An air cylinder needs a mark that shows its type and maximum pressure, readable after years at -10 to 60 °C near greased parts. It goes on the flat anodised top, on the centreline between the front edge and the rim of a screw's counterbore 24 mm behind it; two switch slots limit the width to 58 mm, and their openings must stay free. It carries no load, must not get in the way of the screw head, and 5,000 are needed a year.

Grease and handling rule out paper, so I use self-adhesive polyester film, 0.1 mm thick, cut on a steel-rule die.

It measures 16 x 27 mm. Placed 1 mm behind the front edge, it ends 7 mm short of the counterbore, and it stays 15 mm clear of each slot. The longer side runs across the body, which gives the type and the pressure a line each.

The corners have a 1 mm radius, because a sharp corner is where a label starts to lift.

The model, in FreeCAD:

```python
"""Label."""

import FreeCAD as App
import Part
from FreeCAD import Vector

LABEL_L = 16
LABEL_W = 27
LABEL_T = 0.1
LABEL_R = 1

label = Part.makeBox(LABEL_L, LABEL_W, LABEL_T, Vector(-LABEL_L / 2, -LABEL_W / 2, 0))
corners = [e for e in label.Edges if e.BoundBox.ZLength > LABEL_T / 2]
label = label.makeFillet(LABEL_R, corners)

result = label
Part.show(result)
```
